Please design the shaft of a vertical 2,590 rpm motor with a brake on top and a gear pinion below. Heights count from the lower bearing's top face, up positive.

- Pinion: bore 12, from -59 to -39, key 4 × 4 × 16, M10 × 1 nut 5 mm high below it
- Seal sleeve: bore 29.985, from -37.6 to -17.6, oil-tight
- Lower bearing: bore 30, from -16 to 0; it locates the shaft both ways
- Rotor: bore 32, from 30 to 120
- Encoder ring: bore 25, from 162 to 168
- Upper bearing: bore 25, from 168 to 183, floating in its housing
- Brake hub: bore 20, from 197 to 217, key 6 × 6 × 14

The brake stops everything with 16 N m, which runs the whole length to the pinion. The helical teeth then push sideways with 1.4 kN at -48, and up or down with 0.36 kN. The rotor's air gap is only 0.3 mm. Number: 600 a year.

Everything on this shaft must run true within a 0.3 mm air gap, so it is turned from heat-treated 42CrMo4 bar and ground between centres. The centre holes stay in both ends. They are 60° cones, 4.25 mm across the mouth, and a 2 mm pilot runs on to 4 mm deep, past the centre's point at 3.7 mm. A plain 90° cone 2 mm deep wouldn't do: at its 4 mm mouth a 60° centre is 3.5 mm long, so its point would strike 1.5 mm before it seats.

Diameters fall from the middle outwards, so each part slides on from its own end. A 38 mm collar between 0 and 30 gives the lower bearing and the rotor a shoulder each. The bearing journals stand 0.015 mm over their bores and the rotor seat 0.05 mm. The brake seat is 0.04 mm under, so the hub comes off by hand.

A circlip below the lower bearing locks it against the collar, and another holds the brake hub. The pinion is pressed and keyed, and its nut draws it against the step at -39.

The pinion seat is weakest: on 9.5 mm left under the keyway, 16 N m of torque, 14.7 N m of bending (1.4 kN × 9 mm, and the thrust at the teeth's 12.3 mm radius) and the thrust itself give about 243 MPa, which this steel carries.

CAD program (OpenSCAD, mm):

```openscad
// Motor shaft.

$fn = 96;

SLIP = 0.04;  // comes off the brake seat
PRESS = 0.015;  // stands on the bearing journals, for k6, and on the pinion seat
NUT_H = 5;  // ISO 4035, M10: height
KEYWAY = [[4, 2.5], [6, 3.5]];  // DIN 6885: key width, depth in shaft
BEARING_6206 = [30, 62, 16];
BEARING_6205 = [25, 52, 15];
CLIP_30 = [28.6, 1.6];  // groove diameter and width
CLIP_20 = [19, 1.3];
PINION_Z = 251;
PINION_W = 20;
PINION_BORE = 12;
PINION_KEY = [4, 16];
PINION_NUT = 10;
FLANGE_Z = 286;
FLANGE_T = 22;
MOTOR_Z = FLANGE_Z + FLANGE_T;
BASE_T = 8;
BASE_SEAT = 2;
FRAME_Z = MOTOR_Z + BASE_T;
FRAME_L = 150;
STACK_L = 90;
STACK_Z = 340;
ROTOR_BORE = 32;
ROTOR_PRESS = 0.05;
TOP_Z = FRAME_Z + FRAME_L;
TOP_H = 28;
TOP_BOSS_H = 9;
TOP_BEARING = 12;
SENSOR_H = 6;
SHAFT_Z = MOTOR_Z + BASE_SEAT;
SHAFT_COLLAR_D = 38;
SHAFT_UPPER_D = 30;
CENTRE_HOLE = [2, 4.25, 4];  // 60 degree centre holes: pilot, mouth, depth without the drill's point
COVER_Z = TOP_Z + TOP_H;
BRAKE_Z = COVER_Z + TOP_BOSS_H;
BRAKE_BORE = 20;
BRAKE_HUB = [4, 24];
BRAKE_KEY = [6, 14];

PINION_SHOULDER = PINION_Z + PINION_W - SHAFT_Z;
BRAKE_SHOULDER = BRAKE_Z + BRAKE_HUB[0] - SHAFT_Z;
BRAKE_CLIP = BRAKE_Z + BRAKE_HUB[1] - SHAFT_Z;
SHAFT_KEYS = [
    [PINION_BORE, PINION_KEY, PINION_SHOULDER - 1.5 - PINION_KEY[1] / 2],
    [BRAKE_BORE, BRAKE_KEY, (BRAKE_SHOULDER + BRAKE_CLIP) / 2]
];

ARC_STEPS = 8;

function xy(p) = [p[0], p[1]];
function unit(v) = v / norm(v);

// The points that replace a corner; back and on are the directions to its neighbours.
function corner(p, back, on) =
    len(p) == 2 ? [p] :
    p[2] == "C" ? [xy(p) + back * p[3], xy(p) + on * p[3]] :
    [for (i = [0:ARC_STEPS])
        let (a = 90 * i / ARC_STEPS)
        xy(p) + p[3] * (back * (1 - sin(a)) + on * (1 - cos(a)))];

// A closed outline. A corner may end in "C", size (a chamfer) or, if it is square, "R", size (a radius).
function trace(points) =
    let (n = len(points))
    [for (i = [0:n - 1])
        let (p = points[i],
             back = unit(xy(points[(i + n - 1) % n]) - xy(p)),
             on = unit(xy(points[(i + 1) % n]) - xy(p)))
        each corner(p, back, on)];

// From the shoulder that lies on the lower bearing.
module motor_shaft_outline() {
    thread = PINION_NUT / 2;
    seat = (PINION_BORE + PRESS) / 2;
    lower = (BEARING_6206[0] + PRESS) / 2;
    core = (ROTOR_BORE + ROTOR_PRESS) / 2;
    upper = (BEARING_6205[0] + PRESS) / 2;
    hub = (BRAKE_BORE - SLIP) / 2;

    nut = PINION_Z - SHAFT_Z;
    clip = -BEARING_6206[2];
    stack = STACK_Z - SHAFT_Z;
    sensor = TOP_Z + TOP_BEARING - SENSOR_H - SHAFT_Z;
    end = nut - NUT_H - 1;
    top = BRAKE_CLIP + 5;

    pilot = CENTRE_HOLE[0] / 2;
    mouth = CENTRE_HOLE[1] / 2;
    deep = CENTRE_HOLE[2];
    cone = (mouth - pilot) / tan(30);
    point = deep + 0.6 * pilot;

    polygon(trace([
        [0, end + point],
        [pilot, end + deep],
        [pilot, end + cone],
        [mouth, end],
        [thread, end, "C", 0.7],
        [thread, nut - 0.5],
        [thread - 0.8, nut - 0.5],
        [thread - 0.8, nut + 1.5],
        [seat, nut + 1.5, "C", 0.3],
        [seat, PINION_SHOULDER, "R", 0.5],
        [lower - 1.4, PINION_SHOULDER],
        [lower, PINION_SHOULDER + 3],
        [lower, clip - CLIP_30[1]],
        [CLIP_30[0] / 2, clip - CLIP_30[1]],
        [CLIP_30[0] / 2, clip],
        [lower, clip],
        [lower, 0, "R", 0.5],
        [SHAFT_COLLAR_D / 2, 0, "C", 0.5],
        [SHAFT_COLLAR_D / 2, stack, "C", 0.5],
        [core, stack, "R", 0.5],
        [core, stack + STACK_L],
        [SHAFT_UPPER_D / 2, stack + STACK_L + 3],
        [SHAFT_UPPER_D / 2, sensor, "C", 0.3],
        [upper, sensor, "R", 0.5],
        [upper, BRAKE_SHOULDER, "C", 0.7],
        [hub, BRAKE_SHOULDER, "R", 0.5],
        [hub, BRAKE_CLIP],
        [CLIP_20[0] / 2, BRAKE_CLIP],
        [CLIP_20[0] / 2, BRAKE_CLIP + CLIP_20[1]],
        [hub, BRAKE_CLIP + CLIP_20[1]],
        [hub, top, "C", 1],
        [mouth, top],
        [pilot, top - cone],
        [pilot, top - deep],
        [0, top - point]
    ]));
}

// Where a DIN 6885 key lies, on the +X side of a shaft.
module key_seat(d, key, z) {
    translate([d / 2 - lookup(key[0], KEYWAY), 0, z])
        rotate([0, 90, 0])
            linear_extrude(key[0])
                hull()
                    for (side = [-1, 1])
                        translate([side * (key[1] - key[0]) / 2, 0])
                            circle(d = key[0]);
}

difference() {
    rotate_extrude() motor_shaft_outline();
    for (k = SHAFT_KEYS)
        key_seat(k[0], k[1], k[2]);
}
```
